This part closes the gap between a medical cart's side covers and its underside, and takes knocks from shoes and mops.

Datum: x rearward from the cart's origin, y from its centre plane, heights from the floor. The covers end at 180 mm. In plan their sides bow at 2,000 mm radius, 292 mm out at x = -100; the front is at x = -434 with 1,100 mm radius and 72 mm corners. At the rear the covers reach x = 458.

An 8 mm steel floor plate lies inside, 12 mm in from the bowed outline and ending at x = 454, underside at 140 mm. It has M5 threads at (-290, ±255), (20, ±260) and (330, ±218). Caster collars of 32 mm touch it at (-350, ±240) and (378, ±203); the casters swivel below 134 mm. Lifting rods of 25 mm pass at (255, ±216). Screws end in its underside at (289, ±216), (-147, -254), (-43, -254) and (-95, 254). Twenty a year.

A bowed ring this size, twenty times a year, suits vacuum forming: one block, and ABS that stands disinfectant and knocks. I form a shallow tray, rout out its floor, and paint it.

It spans 136 to 179 mm, so it leaves 1 mm under the covers and 2 mm over the swivelling casters. Front and sides lie 1 mm inside the covers; the rear stands out to x = 462, so that its wall clears the plate. The walls are 4 mm thick with 1° of draft toward the bottom, so the tray leaves the block, and the lower edge is rounded by 6 mm.

What remains of the floor is a ledge about 39 mm wide that lies flat against the plate's underside. Six 6.6 mm holes take M5 screws with 0.8 mm of play all round. That is too little for the shrinkage of formed ABS: at about 0.6% it comes to 3.7 mm over the 620 mm between the end screws. So the block is made 0.6% oversize, and I rout the holes and openings in a jig once the tray is cold. The play takes the error that is left.

The ledge has to miss what hangs from the plate. Openings of 36 mm clear the caster collars by 2 mm all round, and pass the two rear lifting rods. Five 16 mm holes lie under the screw ends, so that one standing slightly proud cannot push the ledge down.

The part in CadQuery (millimetres):

```python
"""Skirt."""

import math
import cadquery as cq

FRONT_X, HALF_WIDTH, WIDEST_X = -434, 292, -100
SIDE_BOW, FRONT_BOW, CORNER = 2000, 1100, 72
SHELL_BOTTOM = 180
SHELL_WALL = 4
DRAFT = 1
COVER_HOLE = 6.6
SKIRT_BOTTOM, SKIRT_REAR, SKIRT_LEDGE, SKIRT_NOTCH, SKIRT_RELIEF = 136, 462, 40, 36, 16
SKIRT_SCREWS = [(x, side * y) for x, y in ((-290, 255), (20, 260), (330, 218)) for side in (-1, 1)]
FLOOR_Z = 140
CASTERS = [(x, side * y) for x, y in ((-350, 240), (378, 203)) for side in (-1, 1)]
LIFTS = [(x, side * y) for x, y in ((-308, 130), (255, 216)) for side in (-1, 1)]  # as far out as the swivelling casters allow
LIFT_SCREWS = 68
# cased units, with an ear at each side: x, y, length, width, screw
LIFT_BOX = (-95, -215, 130, 60, 6)
CONTACTOR = (LIFT_BOX[0], -LIFT_BOX[1], 100, 60, 6)


def tan(angle):
    return math.tan(math.radians(angle))


def holes(places, d, depth, above=1):
    """Plain holes down from the floor's underside that run out into the open."""
    return cq.Workplane("XY", origin=(0, 0, FLOOR_Z - depth)).pushPoints(places).circle(d / 2).extrude(depth + above)


def bowed_outline(front, rear, half, widest, side_bow, front_bow, front_corner, rear_corner):
    """Two bowed sides, a bowed front and a straight rear."""
    length = rear - front + 50
    return (
        cq.Sketch()
        .push([(rear - length / 2, 0)])
        .rect(length, 3 * half)
        .push([(widest, side_bow - half)])
        .circle(side_bow, mode="i")
        .push([(widest, half - side_bow)])
        .circle(side_bow, mode="i")
        .push([(front + front_bow, 0)])
        .circle(front_bow, mode="i")
        .reset()
        .vertices("<X")
        .fillet(front_corner)
        .reset()
        .vertices(">X")
        .fillet(rear_corner)
        .reset()
    )


def plan(inset, rear, rear_corner):
    """The cart's outline from above, drawn in by inset."""
    return bowed_outline(FRONT_X + inset, rear, HALF_WIDTH - inset, WIDEST_X, SIDE_BOW - inset, FRONT_BOW - inset, CORNER - inset, rear_corner)


def skirt_body(inset=0, past=0):
    def section(z):
        grow = (z - SHELL_BOTTOM + 1) * tan(DRAFT) - inset
        return plan(1 - grow, SKIRT_REAR + grow, 12 + grow).moved(cq.Location(cq.Vector(0, 0, z)))

    return (
        cq.Workplane("XY")
        .placeSketch(section(SKIRT_BOTTOM + inset), section(SHELL_BOTTOM - 1 + past))
        .loft(ruled=True)
        .faces("<Z")
        .edges()
        .fillet(6 - inset)
    )


def ears(x, y, length, width, screw):
    """Where a cased unit's screws stand."""
    spots = (-0.4 * length, 0.4 * length) if length > 100 else (0,)
    return [(x + spot, y + side * (width / 2 + 1.5 * screw)) for spot in spots for side in (-1, 1)]


SKIRT_RELIEFS = [(x + LIFT_SCREWS / 2, y) for x, y in LIFTS[2:]] + ears(*LIFT_BOX)[::2] + ears(*CONTACTOR)[1:]  # under the screws that end over its ledge

ledge_opening = (
    cq.Workplane("XY", origin=(0, 0, SKIRT_BOTTOM))
    .placeSketch(plan(SKIRT_LEDGE, SKIRT_REAR - SKIRT_LEDGE, 20))
    .extrude(SHELL_WALL)
)

skirt = (
    skirt_body()
    .cut(skirt_body(SHELL_WALL, 5))
    .cut(ledge_opening)
    .cut(holes(SKIRT_SCREWS, COVER_HOLE, SHELL_WALL))
    .cut(holes(CASTERS + LIFTS[2:], SKIRT_NOTCH, SHELL_WALL))
    .cut(holes(SKIRT_RELIEFS, SKIRT_RELIEF, SHELL_WALL))
)

result = skirt
```
